- The part ties two parallel pins together in a robot arm's linkage, so that a lever keeps its attitude while the arm swings.
- Datum: the lower pin's centre, in the rod's mid-plane. The upper pin is 760 mm above it.
- Each pin carries two taper roller bearings, 30 × 55 × 17, each greased for life behind a sheet sealing ring within that width. A spacer holds their inner rings 4 mm apart; its rim, 50.6 mm round and 2 mm wide, is centred by the rod's eye.
- Each pin stands in a fork with 42 mm between its pads and 45 mm elsewhere. The slot's floor comes within 51 mm of the pin.
- On the front side, a 206 mm round hub comes close at full backward lean: its axis is then 116 mm from the line of the pins, and its face 12 mm from the mid-plane. The rear side is free.
- Load: 13 kN push and pull, reversing.
- Workshop air with spatter and dust.
- Quantity: 150 a year.

At full backward lean the hub's rim is only 116 − 103 = 13 mm from the line of the pins. A shank centred on that line would have to be less than 26 mm wide. I set it back instead, from 6 mm in front of the line to 47 mm behind, which leaves 7 mm to the hub.

The offset adds bending. For 53 × 24 mm, 13 kN gives 10 MPa direct and 13,000 × 20.5 / 11,200 = 24 MPa in bending, about 35 in all. That is low for ductile iron, which also casts to this shape at 150 a year.

The mould parts at the mid-plane, with 1.5° draft on the shank. The eyes are cast open, then faced to 38 mm, which leaves 2 mm to each fork pad. The bearing bores are cut 0.04 mm under 55 for a press fit, and a 4 mm shoulder between them locates the outer rings.

The part in build123d (millimetres):

```python
"""Link rod."""

import math
from dataclasses import dataclass, replace
from functools import cache
from build123d import *

ARM_LENGTH = 760


def point(axis, u, v, w):
    """The point at u, v in a sketch across that axis, w along it."""
    return Vector({"x": (w, u, v), "y": (u, w, v), "z": (u, v, w)}[axis])


def rim(outline, axis="z", w=0, inset=0):
    """The outline as a wire of arcs and their tangents."""
    circles = [(u, v, r - inset) for u, v, r in outline]
    ways = [math.atan2(b[1] - a[1], b[0] - a[0]) - math.acos((a[2] - b[2]) / math.dist(a[:2], b[:2])) for a, b in zip(circles, circles[1:] + circles[:1])]
    on = lambda c, t: point(axis, c[0] + c[2] * math.cos(t), c[1] + c[2] * math.sin(t), w)
    edges = []
    for k, c in enumerate(circles):
        sweep = (ways[k] - ways[k - 1]) % math.tau if c[2] > 0 else -((ways[k - 1] - ways[k]) % math.tau)
        if c[2]:
            edges.append(Edge.make_three_point_arc(on(c, ways[k - 1]), on(c, ways[k - 1] + sweep / 2), on(c, ways[k])))
        edges.append(Edge.make_line(on(c, ways[k]), on(circles[(k + 1) % len(circles)], ways[k])))
    return Wire(edges)


def side_wall(a, b, way):
    """The plane or cone between two edges of a drafted outline."""
    if a.geom_type == GeomType.LINE:
        return Face(Wire.make_polygon([a @ 0, a @ 1, b @ 1, b @ 0]))
    return Face.revolve(Edge.make_line(a @ 0, b @ 0), math.degrees(a.length / a.radius), Axis(a.arc_center, (a @ 0 - a.arc_center).cross(a % 0)))


def slab(outline, axis, start, end, draft=0, edges=(0, 0)):
    """The outline drawn along an axis: full size at start, drafted toward end, with a radius on the edge of either face."""
    if draft:
        ends = [rim(outline, axis, start), rim(outline, axis, end, abs(end - start) * math.tan(math.radians(draft)))]
        solid = Solid(Shell([Face(wire) for wire in ends] + [side_wall(a, b, point(axis, 0, 0, 1)) for a, b in zip(*(wire.edges() for wire in ends))]))
    else:
        solid = Solid.extrude(Face(rim(outline, axis, start)), point(axis, 0, 0, end - start))
    for w, radius in zip((start, end), edges):
        if radius:
            solid = solid.fillet(radius, [e for e in solid.edges() if all(abs((e @ t).dot(point(axis, 0, 0, 1)) - w) < 1e-3 for t in (0, 0.5, 1))])
    return solid


def half_section(profile, axis="z", centre=(0, 0)):
    """The sketch of a round piece from its corners (r, w) or (r, w, radius)."""
    spots = [point(axis, centre[0] + p[0], centre[1], p[1]) for p in profile]
    face = Face(Wire.make_polygon(spots))
    for spot, p in zip(spots, profile):
        if len(p) > 2:
            face = face.fillet_2d(p[2], [face.vertices().sort_by_distance(spot)[0]])
    return face


def turned(profile, axis="z", centre=(0, 0)):
    return Solid.revolve(half_section(profile, axis, centre), 360, Axis(point(axis, *centre, 0), point(axis, 0, 0, 1)))


def turn(frame, way):
    return (frame * Pos(way)).position - frame.position


TAP_DRILL = {3: 2.5, 4: 3.3, 5: 4.2, 6: 5, 8: 6.8, 10: 8.5, 12: 10.2, 16: 14}
STOCK = 2.5  # left on castings where they are machined
TIGHT = 0.02


@dataclass
class Hole:
    """A hole at full diameter to depth; with a thread, d is the thread's size."""
    at: Vector
    way: Vector
    d: float
    depth: float
    thread: float = 0
    flat: bool = False
    reamed: bool = False

    @property
    def drill(self):
        return TAP_DRILL[self.d] if self.thread else self.d

    @property
    def tip(self):
        return self.depth + (0 if self.flat else 0.3 * self.drill)

    @property
    def solid(self):
        mouth = [(self.d / 2, 0), (self.d / 2, self.thread), (self.drill / 2, self.thread)] if self.thread else [(self.d / 2, 0)]
        return Plane(self.at, z_dir=self.way).location * turned([(0, 0), *mouth, (self.drill / 2, self.depth), (0, self.tip)])

    def seen_from(self, place):
        back = place.inverse()
        return replace(self, at=(back * Pos(self.at)).position, way=turn(back, self.way))


@dataclass
class Seat:
    """A round seat or face, cut along an axis from start down to its floor, with a lead-in chamfer at its mouth."""
    axis: str
    centre: tuple
    d: float
    start: float
    floor: float
    lead: float = 0
    fits: bool = False
    island: float = 0  # a spigot that is left standing
    roughed: bool = False  # milled out in an earlier set-up, and only bored in this one

    @property
    def solid(self):
        r, down = self.d / 2, math.copysign(self.lead, self.floor - self.start)
        mouth = [(r + self.lead, self.start), (r, self.start + down)] if self.lead else [(r, self.start)]
        return turned([(self.island / 2, self.start), *mouth, (r, self.floor), (self.island / 2, self.floor)], self.axis, self.centre)


def fit_seat(axis, centre, d, start, floor, lead=0.8):
    return Seat(axis, centre, d, start, floor, lead, True)


def cut(features):
    return [feature.solid for feature in features]


ROD_BEARING = (30, 55, 17)
ROD_EYE = 94
ROD_EYE_WIDTH = 38
ROD_THICKNESS, ROD_EDGE, ROD_SHOULDER = 24, 6, ROD_EYE_WIDTH / 2 - ROD_BEARING[2]
ROD_OUTLINE = [(0, 0, ROD_EYE / 2), (ROD_EDGE + 60, 96, -60), (ROD_EDGE + 60, ARM_LENGTH - 96, -60), (0, ARM_LENGTH, ROD_EYE / 2)]
ROD_CUTS = [seat for z in (0, ARM_LENGTH) for s in (-1, 1)
            for seat in (Seat("y", (0, z), ROD_EYE, s * (ROD_EYE_WIDTH / 2 + 4), s * ROD_EYE_WIDTH / 2), fit_seat("y", (0, z), ROD_BEARING[1] - 2 * TIGHT, s * ROD_EYE_WIDTH / 2, s * ROD_SHOULDER))]
ROD_CUTS += [Seat("y", (0, z), ROD_BEARING[1] - 4, ROD_EYE_WIDTH / 2 + 4, -ROD_SHOULDER - 1) for z in (0, ARM_LENGTH)]


@cache
def rod_casting():
    face = ROD_EYE_WIDTH / 2 + STOCK
    with BuildPart() as rod:
        add([slab(ROD_OUTLINE, "y", 0, s * ROD_THICKNESS / 2, 1.5, (0, 3)) for s in (-1, 1)])
        add([turned([(0, -face), (38, -face), (41, -ROD_THICKNESS / 2 + 1), (41, ROD_THICKNESS / 2 - 1), (38, face), (0, face)], "y", (0, z)) for z in (0, ARM_LENGTH)])
        add([turned([(0, -face), (25, -face), (24, 0), (25, face), (0, face)], "y", (0, z)) for z in (0, ARM_LENGTH)], mode=Mode.SUBTRACT)
    return rod.part


casting = rod_casting()
features = ROD_CUTS

with BuildPart() as piece:
    add(casting)
    for solid in cut(f for f in features if not isinstance(f, Hole)):
        add(solid, mode=Mode.SUBTRACT)
    if holes := [f for f in features if isinstance(f, Hole)]:
        add(cut(holes), mode=Mode.SUBTRACT)

result = piece.part
```
